In an electromagnetic multi-plate clutch, this part carries the magnet's pull, at most 8.9 kN, from a 12 mm thick armature disc to a friction pack; the disc has an M150 × 1.5 thread on its rim, chamfered 1 mm at the pole face, and the pack's end face runs from 160 to 186 mm diameter. Measured from the armature's pole face towards the magnet, the engaged clutch has a toothed outer pole, 157 mm across, at 0.25 to 0.3 mm, and the pack at 4 mm when new and 7 mm when worn out. Fitters must adjust that pole gap in steps of 0.05 mm, check it with a feeler and lock it, all through 27° slots in a surrounding cup of 190 mm bore, while little flux may bypass that gap through the part, and the part, one of 400 a year, turns in balance at 2,000 rpm in oil at 90 °C.

The gap must be set in 0.05 mm steps and stay there, so I chose a slit ring that clamps on the thread at any angle; 0.05 mm is a turn of 12°. A tangential M6 screw closes the 1.5 mm slit.

The ring is turned and threaded from C45 tube and slit last, so that it stays closed while the thread is cut. At full wear 4 mm of full thread still carries it: 8,900 / (π × 150 × 4) = 4.7 MPa in shear, so the steel needs no hardening.

It is 186 mm across, like the pack, and 13 mm thick. A 162 mm recess leaves a skirt 2.5 mm outside the pole's teeth, many times the working gap. At 7 mm deep, its floor only comes level with the armature's pole face at full wear. Two notches, 8 mm high, still show the feeler the gap then.

Six 8.5 mm rim holes take a pin spanner. Four deeper drillings opposite the slit offset the slit and screw hole.

The part in FreeCAD (millimetres):

```python
"""Adjusting nut.

z = 0 is its face on the pack, and +z points away from the magnet. The armature's pole face
lies at z = 4 when the pack is new and at z = 7 when it is worn out. NUT_Z and ARMATURE_Z, and
the heights they come from, count from the magnet end of the released clutch.
"""

import FreeCAD as App
import Part
from FreeCAD import Vector
from math import cos, radians, sin, tan

LENGTH = 70
BREAK = 0.3
CHAMFER = 1
RING_W = 8
RING_Z = 1.5
WASHER_T = 1
WASHER_Z = RING_Z + RING_W
SHOULDER_Z = WASHER_Z + WASHER_T
PACK_D, BACKING_T = 186, 10
OUTER_PLATES, OUTER_T = 6, 1.5
WAVE_H = 0.25
CORE_T, LINING_T = 1, 0.7
WEAR = 3
INNER_T = CORE_T + 2 * LINING_T
PLATE_PITCH = INNER_T + OUTER_T + WAVE_H
PACK_Z = SHOULDER_Z + BACKING_T
PACK_TOP = PACK_Z + OUTER_PLATES * PLATE_PITCH + INNER_T
COLLAR_T = 4.7
BOSS_H = 0.3
SLACK = 1.2  # between the nut and the released pack
ARMATURE_T = 12
THREAD_D = 150
ARMATURE_TOP = LENGTH - BOSS_H - COLLAR_T
ARMATURE_Z = ARMATURE_TOP - ARMATURE_T
NUT_T = 13
SLIT_W = 1.5
NOTCH_W, NOTCH_H, NOTCH_ANGLE = 14.5, 8, 95.5
SPANNER_D, SPANNER_DEPTH, SPANNER_Z, SPANNER_ANGLES = 8.5, 4, 7, (42.5, 68, 126)
NUT_SIDES = (0, 180)  # notch and holes repeat on the far side
BALANCE_DEPTH, BALANCE_ANGLES = 8, (180, 189, 198, 207)  # drillings that make up for slit, screw hole and screw
RIM_HOLES = [(side + a, SPANNER_DEPTH) for side in NUT_SIDES for a in SPANNER_ANGLES] + [(a, BALANCE_DEPTH) for a in BALANCE_ANGLES]
DIMPLE_D, DIMPLE_DEPTH, DIMPLE_R, DIMPLE_ANGLE = 3.5, 1, 82, 9
SCREW_R, SCREW_Z, COUNTERBORE_D = 86, 6.5, 11
SCREW_D = 6
SCREW_SEAT = 18
SCREW_CLEAR = 6.6
TAP_DEPTH = 32
TAP_DRILL = 5
TAP_DRILL_DEPTH = 35
NUT_Z = PACK_TOP + SLACK
SKIRT_D, SKIRT_H = 162, ARMATURE_Z - NUT_Z + WEAR  # a recess keeps the nut from shunting the outer pole
X, Y, Z = Vector(1, 0, 0), Vector(0, 1, 0), Vector(0, 0, 1)


def polar(radius, angle):
    return radius * cos(radians(angle)), radius * sin(radians(angle))


def turned(points):
    """A solid of revolution about z from the (radius, z) corners of its section."""
    corners = [Vector(r, 0, z) for r, z in points]
    return Part.Face(Part.makePolygon(corners + corners[:1])).revolve(Vector(), Z, 360)


def drilling(diameter, depth):
    """A blind hole along +z that ends in a 118 degree point."""
    radius = diameter / 2
    return turned([(0, 0), (radius, 0), (radius, depth), (0, depth + radius / tan(radians(59)))])


nut = turned([
    (THREAD_D / 2, SKIRT_H),
    (SKIRT_D / 2, SKIRT_H),
    (SKIRT_D / 2, 0),
    (PACK_D / 2 - BREAK, 0),
    (PACK_D / 2, BREAK),
    (PACK_D / 2, NUT_T - CHAMFER),
    (PACK_D / 2 - CHAMFER, NUT_T),
    (THREAD_D / 2 + CHAMFER, NUT_T),
    (THREAD_D / 2, NUT_T - CHAMFER),
])

for side in NUT_SIDES:  # a feeler gauge reaches the air gap here
    notch = Part.makeBox(PACK_D, NOTCH_W, NOTCH_H, Vector(0, -NOTCH_W / 2, 0))
    notch.rotate(Vector(), Z, side + NOTCH_ANGLE)
    nut = nut.cut(notch)

for angle, depth in RIM_HOLES:
    turn = App.Placement(Vector(), App.Rotation(Z, angle))
    rim = App.Placement(Vector(PACK_D / 2, 0, SPANNER_Z), App.Rotation(Y, -90))
    nut = nut.cut(drilling(SPANNER_D, depth).transformed((turn * rim).toMatrix()))

seat = Vector(SCREW_R, SCREW_SEAT, SCREW_Z)
seat_matrix = App.Placement(seat, App.Rotation(X, 90)).toMatrix()
nut = nut.cut(Part.makeCylinder(COUNTERBORE_D / 2, PACK_D / 2, seat, Y))
nut = nut.cut(drilling(SCREW_CLEAR, SCREW_SEAT).transformed(seat_matrix))
nut = nut.cut(drilling(TAP_DRILL, TAP_DRILL_DEPTH).transformed(seat_matrix))
nut = nut.cut(Part.makeCylinder(SCREW_D / 2, TAP_DEPTH, seat, -Y))

dimple = Vector(*polar(DIMPLE_R, DIMPLE_ANGLE), NUT_T - DIMPLE_DEPTH)
nut = nut.cut(Part.makeCone(0, DIMPLE_D / 2, DIMPLE_DEPTH, dimple))
nut = nut.cut(Part.makeBox(PACK_D, SLIT_W, NUT_T, Vector(0, -SLIT_W / 2, 0)))

result = nut.removeSplitter()
Part.show(result)
```
